- 144 a year, so it has to be cheap.
- Holds both feet of one looped wheel spring down on a round drum.
- The feet are 1 mm strip, 24 mm wide, rolled onto the drum; their outer face lies at 67 mm radius. They should leave the drum 12.5° either side of the loop's middle and bend there over their full width, not at their bolt holes.
- Two M3 bolts point at the drum's axis, 6° either side of the middle.
- A shoulder on the drum stands 13 mm to one side of the strip's centreline.
- Each bolt is pulled by up to 530 N as the wheel rolls, again and again.
- Dry sand and dust.

Washers under the bolt heads would let the strip bend at its holes, where it is weakest. A saddle over the whole foot moves the bend to the saddle's edge.

So the clamp is a curved strip, 24 mm wide like the spring, which leaves 1 mm to the shoulder. Its inner face is rolled to 67 mm radius and spans 25°, so its edges lie where the feet should leave the drum. Rolling leaves the ends of a 3 mm strip straight for 5 mm or so, which on a clamp only 32 mm long would hold its edges about 0.2 mm off the feet. So a longer strip is rolled, and the clamps are cut from its curved part. The last 1 mm at each end is drawn flat; that differs from the curve by less than 0.01 mm, and I accept it.

At 3 mm of 6061-T6 it is three times as thick as the spring it presses on. Two 3.4 mm holes follow the bolts' directions. Tightened to 2.5 kN, each bolt keeps the joint closed under its 530 N of pull, so it sees little change of load.

Cutting flat strips with the holes for several clamps, rolling them and sawing the clamps apart suits this number better than milling curved blocks. The straight ends are waste. Tumbling takes off the edges that could nick the spring.

The part in CadQuery (millimetres):

```python
"""Spring clamp. Presses a spring's feet onto the drum, so that they bend at its edges, in their full width, and its bolts are only pulled: by 530 N at most, against 2.5 kN of preload.

The origin lies at one end of the clamp's inner face, in the middle of its width. z points away from the drum, whose axis runs along y through x = 1, z = -67."""

from math import cos, radians, sin
import cadquery as cq

CLEAR = {3: 3.4, 4: 4.5, 5: 5.5, 6: 6.6, 8: 9}  # ISO 273 clearance holes
DRUM_D = 132
SPRING_T = 1
SPRING_W = 24
SPRING_SPLAY = 6
SPRING_HEEL = 12.5
SPRING_CLAMP_T = 3
LIP = 1

INNER_R = DRUM_D / 2 + SPRING_T
OUTER_R = INNER_R + SPRING_CLAMP_T


def around(radius, angle, lip=0):
    """A point (x, z) at an angle around the drum's axis, moved on along the tangent by lip."""
    a = radians(angle)
    return (
        LIP + radius * sin(a) + lip * cos(a),
        -INNER_R + radius * cos(a) - lip * sin(a),
    )


# A bent strip of sheet, with a flat lip at each end
result = (
    cq.Workplane("XZ")
    .moveTo(0, 0)
    .lineTo(LIP, 0)
    .threePointArc(around(INNER_R, SPRING_HEEL), around(INNER_R, 2 * SPRING_HEEL))
    .lineTo(*around(INNER_R, 2 * SPRING_HEEL, LIP))
    .lineTo(*around(OUTER_R, 2 * SPRING_HEEL, LIP))
    .lineTo(*around(OUTER_R, 2 * SPRING_HEEL))
    .threePointArc(around(OUTER_R, SPRING_HEEL), (LIP, SPRING_CLAMP_T))
    .lineTo(0, SPRING_CLAMP_T)
    .close()
    .extrude(SPRING_W / 2, both=True)
)

# Bolt holes, square to the spring's feet
for side in (1, -1):
    result = result.cut(
        cq.Workplane("XY", origin=(LIP, 0, -INNER_R))
        .transformed(rotate=(0, SPRING_HEEL + side * SPRING_SPLAY, 0))
        .circle(CLEAR[3] / 2)
        .extrude(DRUM_D)
    )
```
